Two of these, one on each side, carry the push of a sliding fork to the crank that bends a robot finger's middle joint. Both pins are 5 mm thick and 21.3 mm apart, and run in bought lined bushes of 7 mm outside diameter and 3 mm length. As the finger bends, the link rocks by some 20° on the fork's pin and by about 75° on the crank's.

It has to fit between the finger's side face and a retaining clip on the fork's pin, 3.3 mm apart. The hardest case is a locked thumb that holds against three fingers, with 1.45 kN of push in each link, standing still. It works indoors, with some dust and no further grease. Eighty are needed a year.

Pins, bushes and the narrow gap leave a flat link with two eyes. It's 3.04 mm thick, so bushes of no more than 3 mm lie fully inside and about 0.3 mm of the gap stays free. Bought ones may be up to 3.25 mm long and would stand 0.2 mm proud, so any over 3 mm is dressed down to 3 mm and deburred before it's pressed in.

Each eye has a radius of 4.8 mm round its 7 mm seat, a wall of 1.3 mm. Should the load ever pull, the two walls carry 1,450 / (2 × 1.3 × 3.04) = 183 MPa. Between the eyes the shank is only 4 mm wide, at 1,450 / (4 × 3.04) = 119 MPa. It's too short to buckle. Fillets of 2.5 mm lead from the shank into the eyes.

Hardened stainless 420 takes these stresses with ease, keeps the thin eyes round when the bushes are pressed in, and needs no coating. The outline is laser-cut from 4 mm sheet, then the link is hardened and both faces are ground to bring it to 3.04 mm, which is no stock thickness. The seats are ground last, because hardening would shift their distance.

The part in CadQuery (millimetres):

```python
"""Middle push link."""

import math
import cadquery as cq

PUSH_T = 3.04
PUSH_WAIST = 4
EYE_R = 4.8
EYE_BUSH_D = 7
MIDDLE_PUSH_L = 21.3
LEAD_IN = 0.3

length = MIDDLE_PUSH_L

blend, side = 2.5, PUSH_WAIST / 2
along = math.sqrt((EYE_R + blend) ** 2 - (side + blend) ** 2) + 0.1

# Ends of the short straight between an eye and its blend into the waist
angle = math.atan2(side + blend, along) + math.acos((EYE_R + blend) / math.hypot(along, side + blend))
eye_x, eye_y = EYE_R * math.cos(angle), EYE_R * math.sin(angle)
blend_x, blend_y = along - blend * math.cos(angle), side + blend - blend * math.sin(angle)

part = (
    cq.Workplane("XY")
    .moveTo(eye_x, -eye_y)
    .lineTo(blend_x, -blend_y)
    .tangentArcPoint((along, -side), relative=False)
    .lineTo(length - along, -side)
    .tangentArcPoint((length - blend_x, -blend_y), relative=False)
    .lineTo(length - eye_x, -eye_y)
    .threePointArc((length + EYE_R, 0), (length - eye_x, eye_y))
    .lineTo(length - blend_x, blend_y)
    .tangentArcPoint((length - along, side), relative=False)
    .lineTo(along, side)
    .tangentArcPoint((blend_x, blend_y), relative=False)
    .lineTo(eye_x, eye_y)
    .threePointArc((-EYE_R, 0), (eye_x, -eye_y))
    .close()
    .extrude(PUSH_T)
)

# Fitting holes with a lead-in
part = (
    part.faces(">Z")
    .workplane(origin=(0, 0, PUSH_T))
    .pushPoints([(0, 0), (length, 0)])
    .cskHole(EYE_BUSH_D, EYE_BUSH_D + 2 * LEAD_IN, 90)
)

result = part
```
